- Job: the right-hand part of a robot's weatherproof lid, which carries cargo: 1 kN here, with ribs below at y -550, -150 and 225.
- Datum: middle of the lid; x right, y forward, z above the ground.
- It joins the lid's middle strip along x 256, y ±563, z 813, and down to the rim corners at x 385, y ±695, z 708.
- The rim below follows the deck: from those corners to x 685, y ±240. The lid's foot is at z 686.
- Three covers sit on the sloping faces, each on four M5 screws with a 10 mm seal from screw to screw. Screw spacing along and up the slope: rear 194 x 123, side 245 x 112, front 192 x 120. First screws, from each face's rear lower corner: 91/44, 105/45, 49/39.
- Cables or hands pass under each cover.
- Outdoors, hosed down; hands touch its edges. 25 a year.

One piece of 3 mm 5052 makes the level top, three slopes and their skirts. It is laser-cut and bent, so the shell's own seams are only its corners and the joint to the middle strip.

All three slopes come in 180 mm over a rise of 105 mm. They therefore lie at the same 30°, and each gives its cover a flat seat about 202 mm high between the bends. The vertical skirt below is 22 mm deep, stiffens the rim and sheds water.

The openings are 154 x 70, 215 x 92 and 166 x 94 mm. Each stays inside its seal band, so water that gets under a cover's edge meets foam before it meets the hole. The screw holes are 6.4 mm, for pressed-in M5 nuts, because 3 mm of aluminium holds less than four turns of M5 thread.

The skirt's foot and the openings get a 0.4 mm chamfer by hand.

The part in CadQuery (millimetres):

```python
"""Right lid wing."""

import math
import cadquery as cq

EDGE_BREAK = 0.4  # chamfered by hand on the skirt's foot and the openings; the part is too long to tumble
HULL_T = 4
HULL_X, WING_X = 385, 685  # half widths of the rim at its ends and along its sides
RIM_Y, SHOULDER_Y = 695, 240  # the front half mirrors the rear
DECK_Z = 678
LID_T, LID_BEND = 3, 4
LID_GAP = 4
SKIRT_Z, LID_Z = 708, 813
SIDE_INSET, END_INSET = 180, 132
HATCH_U = (90, 365)
HATCH_V = (30, 172)
HATCH_EDGE = 15
POD_U = (82, 294)
POD_V = (35, 176)
POD_TOP_U, POD_TOP_V = (122, 276), (86, 160)
CHARGE_U = (40, 250)
CHARGE_V = (30, 168)
CHARGE_TOP_U = (62, 228)
CHARGE_TOP_V = (52, 146)
GASKET_Z = DECK_Z + HULL_T
LID_FOOT = GASKET_Z + LID_GAP


def clip(points, origin, normal):
    """The part of a flat polygon on the side of a plane that its normal points to."""
    kept = []
    for a, b in zip(points, points[1:] + points[:1]):
        da, db = (a - origin).dot(normal), (b - origin).dot(normal)
        if da >= -1e-6:
            kept.append(a)
        if da * db < 0 and min(abs(da), abs(db)) > 1e-6:
            kept.append(a + (b - a) * (da / (da - db)))
    return kept


def normal_of(points):
    return sum((a.cross(b) for a, b in zip(points, points[1:] + points[:1])), cq.Vector()).normalized()


def fold(facets, t, radius, relief=0, beside=(), seam=0.3):
    """A bent sheet. Each facet runs anticlockwise on the sheet's face and is bent from the first one that shares an edge with it; other shared edges, and those with the facets beside it, are weld seams."""
    count, facets = len(facets), [*facets, *beside]
    normals, flats, bends = [normal_of(f) for f in facets], list(facets), {}
    for j, child in enumerate(facets):
        for i, parent in enumerate(facets[:min(j, count)]):
            for a, b in zip(parent, parent[1:] + parent[:1]):
                if not all(any((p - q).Length < 1e-3 for q in child) for p in (a, b)):
                    continue
                along, angle = (b - a).normalized(), normals[i].getAngle(normals[j])
                inward, onward = normals[i].cross(along), along.cross(normals[j])
                convex, half = onward.dot(normals[i]) < 0, math.tan(angle / 2)
                back = t * half + seam if j in bends or j >= count else (radius + t * convex) * half
                flats[i] = clip(flats[i], a + inward * back, inward)
                flats[j] = clip(flats[j], a + onward * back, onward)
                if j < count:
                    bends.setdefault(j, (i, a + inward * back, a + onward * back, along, angle, convex))
    parts = [
        cq.Solid.extrudeLinear(cq.Wire.makePolygon(f, close=True), [], n * -t)
        for f, n in zip(flats[:count], normals)
    ]
    for j, (i, start, end, along, angle, convex) in bends.items():
        spans = [
            [(p - o).dot(along) for p in flats[k] if (p - o).cross(along).Length < 1e-3]
            for k, o in ((i, start), (j, end))
        ]
        a = start + along * (max(map(min, spans)) + relief)
        b = start + along * (min(map(max, spans)) - relief)
        n = normals[i]
        edge = cq.Wire.makePolygon([a, b, b - n * t, a - n * t], close=True)
        pivot, axis = (a - n * (radius + t), along) if convex else (a + n * radius, along * -1)
        parts.append(cq.Solid.revolve(edge, [], math.degrees(angle), pivot, pivot + axis))
    return cq.Workplane(obj=parts[0].fuse(*parts[1:]).clean())


def pierce(plane, d, spots, depth=12):
    return cq.Workplane(plane).pushPoints(spots).circle(d / 2).extrude(depth, both=True)


def window(plane, us, vs, r, depth=12):
    profile = (
        cq.Sketch()
        .push([(sum(us) / 2, sum(vs) / 2)])
        .rect(us[1] - us[0], vs[1] - vs[0])
        .reset()
        .vertices()
        .fillet(r)
    )
    return cq.Workplane(plane).placeSketch(profile).extrude(depth, both=True)


CLINCH_HOLE = 6.4


def plan(side_inset=0, end_inset=0):
    """The eight corners of the rim, anticlockwise from the right rear, with the sides and ends moved in."""
    slant = math.atan2(WING_X - HULL_X, RIM_Y - SHOULDER_Y)
    rear = (HULL_X + end_inset * math.tan(slant) - side_inset / math.cos(slant), end_inset - RIM_Y)
    shoulder = (WING_X - side_inset, side_inset * math.tan(slant / 2) - SHOULDER_Y)
    right = [rear, shoulder, (shoulder[0], -shoulder[1]), (rear[0], -rear[1])]
    return right + [(-x, -y) for x, y in right]


def lid_rings():
    return [
        [cq.Vector(x, y, z) for x, y in points]
        for points, z in ((plan(SIDE_INSET, END_INSET), LID_Z), (plan(), SKIRT_Z), (plan(), LID_FOOT))
    ]


def facet(k):
    """A sloping face of the lid, from its lower corner: 0 right rear, 1 right, 2 right front, 7 rear."""
    top, rim, _ = lid_rings()
    along = rim[(k + 1) % 8] - rim[k]
    return cq.Plane(origin=rim[k], xDir=along, normal=along.cross(top[k] - rim[k]))


def inset(us, vs, edge):
    return [(u, v) for u in (us[0] + edge, us[1] - edge) for v in (vs[0] + edge, vs[1] - edge)]


POD_SCREWS = inset(POD_U, POD_V, 9)
HATCH_SCREWS = inset(HATCH_U, HATCH_V, HATCH_EDGE)
CHARGE_SCREWS = inset(CHARGE_U, CHARGE_V, 9)
LID_OPENINGS = (
    (0, POD_SCREWS, POD_TOP_U, (POD_TOP_V[0], POD_TOP_V[1] - 4)),
    (1, HATCH_SCREWS, (HATCH_U[0] + 30, HATCH_U[1] - 30), (HATCH_V[0] + 25, HATCH_V[1] - 25)),
    (2, CHARGE_SCREWS, CHARGE_TOP_U, CHARGE_TOP_V),
)


def build_lid_part(top, edges):
    """A strip of the top, between these corners, with the slopes and skirts on these edges; the strips are butt welded."""
    rings = lid_rings()

    def faces(ks):
        return [[b[k], b[(k + 1) % 8], a[(k + 1) % 8], a[k]] for a, b in zip(rings, rings[1:]) for k in ks]

    return fold(
        [[rings[0][k] for k in top]] + faces(edges),
        LID_T,
        LID_BEND,
        relief=1.5,
        beside=faces(set(range(8)) - set(edges)),
    )


def on_rim(edge, plane, us, vs):
    """Whether an edge runs round a window, on the outer or the inner face of the sheet."""
    u, v, w = plane.toLocalCoords(edge.Center()).toTuple()
    on_face = min(abs(w), abs(w + LID_T)) < 0.01
    return on_face and us[0] - 0.1 < u < us[1] + 0.1 and vs[0] - 0.1 < v < vs[1] + 0.1


def make_lid_wing():
    wing = build_lid_part((0, 1, 2, 3), (0, 1, 2))
    # The outer and the inner edge of each skirt's foot.
    wing = wing.faces("<Z").edges().filter(lambda e: e.Length() > 2 * LID_T).chamfer(EDGE_BREAK)
    for k, screws, us, vs in LID_OPENINGS:
        plane = facet(k)
        wing = wing.cut(pierce(plane, CLINCH_HOLE, screws)).cut(window(plane, us, vs, 10))
        wing = wing.edges().filter(lambda e: on_rim(e, plane, us, vs)).chamfer(EDGE_BREAK)
    return wing


result = make_lid_wing()
```
